Carbon plies are laid by hand to form the rear half of a brace's calf cuff. This part lies under them, next to the leg. It gives the laminate its shape and edge, and sets the buried hardware.

Heights are from the floor; x is rearward from the leg's axis.
- Leg, from a scan, with 3 mm added all round for the pad: 115 mm wide at 304 mm, 121 mm at 475 mm; its back is at x = 67 near 350 mm.
- Two spring rods behind the calf lean 3 degrees back toward the top. Their upper ends lie in an anchor, a plate with two 3 mm holes on the centreline, at heights 335.7 and 358.7 mm. Its front face is at x = 73.3 and 74.5 there.
- Pivot posts on both sides at x = 14, height 475 mm. Heads 14 mm across, with flats 11 mm apart, must not turn.
- Two 9 mm rivet heads a side, 22 mm apart about x = 41, height 390 mm.
- A 3 mm pad covers the inside.
- The cured laminate carries all load. Mass matters.
- 300 a year, each for a different leg.

Every leg differs and the laminate carries the load, so this is a thin skin printed in PA12 from the scan. The scan is first grown by 3 mm, or the pad would squeeze the leg. The skin is 0.8 mm thick, frail until the plies are on, and stands 0.1 mm off the grown surface, for the glue under the pad. Its edge is the trim line: low behind the knee, rising to an ear at each pivot.

Two ribs, 20 mm wide and 4 mm high, stand out from the back through the inner plies. Each ends in a 2.8 mm peg for the plate's 3 mm holes. With 23 mm between them, they fix the plate's place and lean.

Windows with flats, 0.2 mm clear all round, take the post heads and stop them turning. Round ones of 9.4 mm take the rivet heads. All of them show where to drill after the cure.

To save mass I open one large window in each side and two of 29 × 46 mm beside the ribs. The side ones run into the lower rivet windows, which keep two thirds of their rims, enough to centre a drill. The pad hides them, but for a strip up to 3 mm wide at the upper back edge of each side window.

For the lay-up the skin sits on a solid model of the grown leg. Loose blanks 0.9 mm thick must fill every window, or the wet plies sink into them.

CAD program (CadQuery, mm):

```python
"""Rear cuff."""

import math
import cadquery as cq

ROD_X = 72  # of the rods' plane behind the leg's axis, at the height BOSS_TOP
ROD_LEAN = 3  # degrees, top backward
BOSS_TOP = 148
FREE_SPAN = 168
UPPER_EMBED = 46
LINER = 0.8  # the printed shell, next to the leg; the rest of each wall is plies
FILM = 0.1  # glue under the linings, resin round what is buried
BOND = FILM + LINER  # from the leg model to the face that the plies are laid on
ANCHOR_FRONT = 8.5
PEGS = [3.5, 26.5]
PEG_D = 2.8
PEG_LENGTH = 3
PEG_CHAMFER = 0.4
SEAT_WIDTH, SEAT_HEIGHT, SEAT_DEPTH = 20, 4, 12  # the printed rib under each peg
TENDON_Z = 449  # height of the tendon below the kneecap
CUFF = [(304, -66, 66, 15, 57.5, 3, 2.1, 1.8), (340, -68, 67.5, 16, 59.5, 3.3, 2.1, 1.8), (370, -69.2, 66.5, 17, 60, 5.7, 2.1, 1.8), (388, -67.7, 66, 17, 60.3, 7.8, 2.2, 1.8),
        (402, -66.4, 72, 17, 60.5, 5.5, 2.4, 1.8), (421, -64.8, 65.5, 17, 60.5, 5, 2.4, 1.8), (436, -65, 61.5, 17, 60.5, 3, 2.3, 1.8), (TENDON_Z, -64, 60, 17, 60.5, 2.4, 2.3, 1.8),
        (463, -71, 58, 17, 60.5, 2.8, 2.9, 2.1), (475, -73, 58, 17, 60.5, 3.3, 3.3, 2.8), (500, -75, 58, 17, 60.5, 3.3, 3.3, 2.8)]
REAR_HEM = [(69, 321), (61, 329), (49, 339.5), (38, 346.5), (25, 352.5), (11, 358), (4, 360), (0, 362.5), (-2, 367)]
REAR_SIDE_WINDOW = [(7, 374), (13, 365), (28, 358), (34, 366), (35, 400), (33, 430), (26, 456), (15, 461), (9, 452), (7, 410)]
REAR_BACK_WINDOW, REAR_BACK_WINDOW_AT, REAR_BACK_WINDOW_R = (29, 46), (29.5, 368), 8
REAR_EDGE_LEAN = 2.5  # its front edge, from upright
REAR_EAR = [(1, 470), (5, 481), (14, 486)]
REAR_OUTER_TOP = [(24, 480), (33, 467), (41.5, 450.5), (53, 425), (60, 411.5), (66, 403), (74, 399.5)]
REAR_INNER_TOP = [(24, 479), (32, 462), (38, 440), (44, 418), (52, 404), (62, 398.5), (74, 399.5)]
PIVOT_X, PIVOT_Z = 14, 475
POST_HEAD_D = 14
POST_FLATS = 11
POST_SEAT = 61.8  # y of the face under the post's head
WINDOW_PLAY = 0.4  # round what is sunk in a printed shell
STRAP_Z, STRAP_TILT = 394.5, 6
WEBBING_T = 1  # polyester, 8 kN
STRAP_RIVET = (43.5, -60.4, -64.5)  # x, y, and the way that the strap faces there
RIVET_PITCH = 22
RIVET_HEAD = (9, 0.8)
STEEL_WASHER = (4.3, 9, 0.8)
STRAP_GRIP = 7


def between(rows, at):
    """The row at `at`, on curves that pass through the given rows and never overshoot them."""
    k = min(max(sum(r[0] <= at for r in rows), 1), len(rows) - 1)
    a, b, c, d = rows[max(k - 2, 0)], rows[k - 1], rows[k], rows[min(k + 1, len(rows) - 1)]
    step = c[0] - b[0]
    t = min(max((at - b[0]) / step, 0), 1)

    def value(i):
        rate = (c[i] - b[i]) / step
        near = [rate if p is q else (q[i] - p[i]) / (q[0] - p[0]) for p, q in ((a, b), (c, d))]
        m0, m1 = (2 * rate * r / (rate + r) if rate * r > 0 else 0 for r in near)
        return b[i] + step * t * (m0 + t * (3 * rate - 2 * m0 - m1) + t * t * (m0 + m1 - 2 * rate))
    return [value(i) for i in range(1, len(b))]


def girth(z, hub=16, count=64):
    """Points round the leg at the height z.
    They lie on rays from a point `hub` ahead of the back, and begin at the front."""
    front, back, middle, half, *_ = between(CUFF, z)
    depth, widest = back - front, back - middle

    def inside(ahead, y):
        reach, n = (widest, 2) if ahead < widest else (depth - widest, 2.1)
        return abs((ahead - widest) / reach) ** n + abs(y / half) ** n < 1

    points = []
    for k in range(count):
        turn, near, far = 2 * math.pi * (k + 0.5) / count, 0, 300
        while far - near > 0.001:
            r = (near + far) / 2
            ahead, y = hub + r * math.cos(turn), r * math.sin(turn)
            near, far = (r, far) if inside(ahead, y) else (near, r)
        points.append(cq.Vector(back - ahead, y, z))
    return points


def lifted(rows, lift):
    """Rows of points, each moved square off their surface by the lift; the first and last stay in their planes."""
    moved = []
    for k, row in enumerate(rows):
        if 0 < k < len(rows) - 1:
            ways = [a - b for a, b in zip(rows[k - 1], rows[k + 1])]
        else:
            ways = [cq.Vector(0, 0, -1)] * len(row)
        normals = [(row[(i + 1) % len(row)] - row[i - 1]).cross(way).normalized() for i, way in enumerate(ways)]
        moved.append([point + normal * lift for point, normal in zip(row, normals)])
    return moved


def ring(points):
    return cq.Wire.assembleEdges([cq.Edge.makeSpline(points, periodic=True, parameters=list(range(len(points) + 1)))])


def calf_form(lift):
    rows = [girth(z) for z in range(CUFF[0][0], CUFF[-1][0] + 1, 7)]
    return cq.Solid.makeLoft([ring(row) for row in lifted(rows, lift)])


def facing(x, y, z, way):
    """A place on the leg's girth whose outside looks `way` degrees from +x: z points in, y up."""
    c, s = math.cos(math.radians(way)), math.sin(math.radians(way))
    return cq.Location(cq.Plane(origin=(x, y, z), xDir=(s, -c, 0), normal=(-c, -s, 0)))


def side_view(x, run):
    """(x, z) of a point that is given behind and along the rods."""
    point = (RODS * cq.Location((x, 0, run))).toTuple()[0]
    return point[0], point[2]


RODS = cq.Location((ROD_X, 0, BOSS_TOP), (0, 1, 0), ROD_LEAN)
UPPER_ANCHOR_AT = RODS * cq.Location((0, 0, FREE_SPAN + UPPER_EMBED), (1, 0, 0), 180)
STRAP_PLANE = cq.Location((0, 0, STRAP_Z), (0, 1, 0), STRAP_TILT)
STRAP_SEATS = [STRAP_PLANE * cq.Location((0, 0, 0), (1, 0, 0), turn) * facing(*STRAP_RIVET[:2], 0, STRAP_RIVET[2]) for turn in (0, 180)]


def anchor_seats(at):
    """Ribs that stand through the inner plies of a shell, each with a peg: they set the anchor's place and angle."""
    places = [(0, z) for z in PEGS]
    seats = (
        cq.Workplane("YZ", origin=(-ANCHOR_FRONT, 0, 0))
        .pushPoints(places).rect(SEAT_WIDTH, SEAT_HEIGHT).extrude(-SEAT_DEPTH)
        .pushPoints(places).circle(PEG_D / 2).extrude(PEG_LENGTH)
        .faces(">X").edges().chamfer(PEG_CHAMFER)
    )
    return seats.val().moved(at)


def rivet_windows(seat, grip):
    """The room for the rivets' flat heads: a spot face in the plies, a window in the printed shell."""
    return (
        cq.Workplane(cq.Plane(seat))
        .workplane(offset=grip - WEBBING_T / 2 - STEEL_WASHER[2])
        .pushPoints([(0, -RIVET_PITCH / 2), (0, RIVET_PITCH / 2)])
        .circle((RIVET_HEAD[0] + WINDOW_PLAY) / 2)
        .extrude(5)
    )


def cuff_trimmed(form):
    """A form, cut to the rear cuff's hem, its front edge and its top on both sides."""
    body = (
        cq.Workplane("XZ")
        .moveTo(*side_view(20, FREE_SPAN))
        .lineTo(*side_view(-5, FREE_SPAN))
        .spline(REAR_HEM, includeCurrent=True)
        .polarLine(130, 90 - REAR_EDGE_LEAN)
        .line(100, 0)
        .close()
        .extrude(90, both=True)
        .intersect(form)
    )
    for top, side in ((REAR_OUTER_TOP, -1), (REAR_INNER_TOP, 1)):
        above = (
            cq.Workplane("XZ")
            .moveTo(*REAR_EAR[0])
            .spline(REAR_EAR[1:] + top, includeCurrent=True)
            .lineTo(110, top[-1][1])
            .lineTo(110, 510)
            .lineTo(-5, 510)
            .close()
            .extrude(-side * 90)
        )
        body = body.cut(above)
    return body


def post_window(side):
    head = (
        cq.Sketch()
        .circle((POST_HEAD_D + WINDOW_PLAY) / 2)
        .rect(POST_FLATS + WINDOW_PLAY, 2 * POST_HEAD_D, mode="i")
    )
    return cq.Workplane("XZ", origin=(PIVOT_X, side * POST_SEAT, PIVOT_Z)).placeSketch(head).extrude(side * 5)


def make_rear_cuff():
    """The leg's side of the cup round the calf, with the seats of the upper anchor. Its windows guide the drill for posts and rivets."""
    shell = cuff_trimmed(calf_form(BOND)).union(anchor_seats(UPPER_ANCHOR_AT)).cut(calf_form(FILM))
    for side in (-1, 1):
        shell = shell.cut(post_window(side))
    for seat in STRAP_SEATS:
        shell = shell.cut(rivet_windows(seat, STRAP_GRIP - LINER))
    side_windows = cq.Workplane("XZ").spline(REAR_SIDE_WINDOW, periodic=True, makeWire=True).extrude(90, both=True)
    y, z = REAR_BACK_WINDOW_AT
    back_windows = (
        cq.Workplane("YZ")
        .pushPoints([(-y, z), (y, z)])
        .rect(*REAR_BACK_WINDOW)
        .extrude(90)
        .edges("|X")
        .fillet(REAR_BACK_WINDOW_R)
    )
    return shell.cut(side_windows).cut(back_windows)


result = make_rear_cuff()
```
